- End fitting of a strut's piston rod; it pulls on a pin in a robot's link arm.
- Datum: the bearing's centre. A sealed self-aligning roller bearing, 40 × 80 × 28 mm, sits there and must be held both ways by DIN 472 circlips for an 80 mm bore, 2.5 mm thick, in 83.5 mm grooves.
- The rod ends in a male M30 × 2 thread, 32 mm long. Its shoulder stands 92 mm from the datum, square to the rod.
- On each side a 79 mm dust flange lies 28.2 to 32.2 mm from the middle and should close the bore.
- The eye swings in a slot 66 mm wide at the pin, with a radius of 60 mm about it.
- Pull: 40.6 kN, at most 56.4 kN.
- Quantity: 400 a year.

I mill the eye from S355, from both sides, and bore it for the bearing. A forging would save metal, but its dies are hard to repay at 400 a year.

The outer radius is 54 mm, which leaves 6 mm to the slot's end and 14 mm of metal beside the bore. Two such sides, 60 mm wide, carry 40.6 kN at an average of 24 MPa, and 34 MPa at the highest pull.

The 60 mm width does two jobs. It keeps at least 3 mm from each wall of the slot, and it reaches 1.8 mm over the dust flanges so that they close the bore.

The circlip grooves start at the bearing's faces, 14 mm from the middle, and are 0.15 mm wider than the rings.

The M30 thread is 35 mm deep, so the rod's shoulder seats before its thread bottoms. The drill's point stops about 4.6 mm short of the bearing's bore.

CAD program (FreeCAD, mm):

```python
"""Rod eye."""

import math
import FreeCAD as App
import Part
from FreeCAD import Vector

LEAD_IN = 1
STUD_M = 30
STUD_L = 32
BALANCER_PITCH = 2
ROD_EYE = dict(r=54, tail=92, neck=60, width=60, stud=STUD_M, bearing=dict(outer=80, width=28), circlip=dict(outer=83.5, width=2.5))
CIRCLIP_PLAY = 0.15


def polar(radius, degrees):
    return Vector(radius * math.cos(math.radians(degrees)), radius * math.sin(math.radians(degrees)), 0)


def drill_pointed(d, depth, mouth, inward):
    hole = Part.makeCylinder(d / 2, depth, mouth, inward)
    point = Part.makeCone(d / 2, 0, 0.3 * d, mouth + inward * depth, inward)
    return hole.fuse(point)


def seat(d, depth, mouth, outward):
    """A bore with a lead-in at its mouth."""
    bore = Part.makeCylinder(d / 2, depth, mouth - outward * depth, outward)
    lead_in = Part.makeCone(d / 2, d / 2 + LEAD_IN, LEAD_IN, mouth - outward * LEAD_IN, outward)
    return bore.fuse(lead_in)


def eye_outline(eye, z=0):
    r, tail, neck = eye["r"], eye["tail"], eye["neck"]
    turn = math.degrees(math.atan2(neck / 2, tail) + math.acos(r / math.hypot(tail, neck / 2)))
    low, high = polar(r, -turn), polar(r, turn)
    sides = Part.makePolygon([low, Vector(tail, -neck / 2, 0), Vector(tail, neck / 2, 0), high])
    arc = Part.Arc(high, Vector(-r, 0, 0), low).toShape()
    face = Part.Face(Part.Wire(sides.Edges + [arc]))
    return face.translated(Vector(0, 0, z))


def circlip_groove(eye):
    """Both flanks, from the eye's middle."""
    return eye["bearing"]["width"] / 2, eye["bearing"]["width"] / 2 + eye["circlip"]["width"] + CIRCLIP_PLAY


eye = ROD_EYE

block = eye_outline(eye, -eye["width"] / 2).extrude(Vector(0, 0, eye["width"]))
near, far = circlip_groove(eye)
for side in (Vector(0, 0, 1), Vector(0, 0, -1)):
    block = block.cut(seat(eye["bearing"]["outer"], eye["width"] / 2, side * (eye["width"] / 2), side))
    block = block.cut(Part.makeCylinder(eye["circlip"]["outer"] / 2, far - near, side * near, side))

mouth = Vector(eye["tail"], 0, 0)
inward = Vector(-1, 0, 0)
thread = STUD_L + 3
block = block.cut(drill_pointed(eye["stud"] - BALANCER_PITCH, thread + 2 * BALANCER_PITCH, mouth, inward))
block = block.cut(Part.makeCylinder(eye["stud"] / 2, thread, mouth, inward))

result = block.removeSplitter()
Part.show(result)
```
